Forty oil tanks a year need a seal between a flat hatch frame and its bolted cover. The opening is 260 × 160 mm with 12 mm corners, and the two steel faces are held 1.6 mm apart by washers, 12 mm across, whose centres lie 15 mm outside the opening's edge. The tank is vented, so the seal only has to keep splashing mineral oil in and rain out, at up to about 65 °C. The cover comes off for cleaning and the seal should go back on without glue.

Mineral oil at 65 °C calls for nitrile rubber. A 2 mm sheet closed to 1.6 mm is squeezed by 20%, and as the washers set the gap, a fitter cannot crush it by overtightening.

The washers' inner edges are 15 − 6 = 9 mm outside the opening. I make the strip 8.5 mm wide, so it lies just inside them, and they locate it without glue or holes. That gives an outside of 277 × 177 mm, with 14 mm outer corners.

It is cut in one piece by laser, which needs no cutting die for 40 a year and leaves no joint to leak.

The model, in FreeCAD:

```python
"""Hatch gasket. It lies inside the bolts, whose washers locate it."""

import FreeCAD as App
import Part
from FreeCAD import Vector

HATCH = (260, 160)
HATCH_R = 12
GASKET_T = 2
HATCH_GASKET_W = 8.5


def plate(w, h, t, radius):
    """A rectangular plate on z = 0 with round corners."""
    part = Part.makeBox(w, h, t, Vector(-w / 2, -h / 2, 0))
    corners = [e for e in part.Edges if e.BoundBox.ZLength > t / 2]
    return part.makeFillet(radius, corners)


t = GASKET_T
land = HATCH_GASKET_W

part = plate(HATCH[0] + 2 * land, HATCH[1] + 2 * land, t, HATCH_R + 2)
part = part.cut(plate(*HATCH, t, HATCH_R))

result = part
Part.show(result)
```
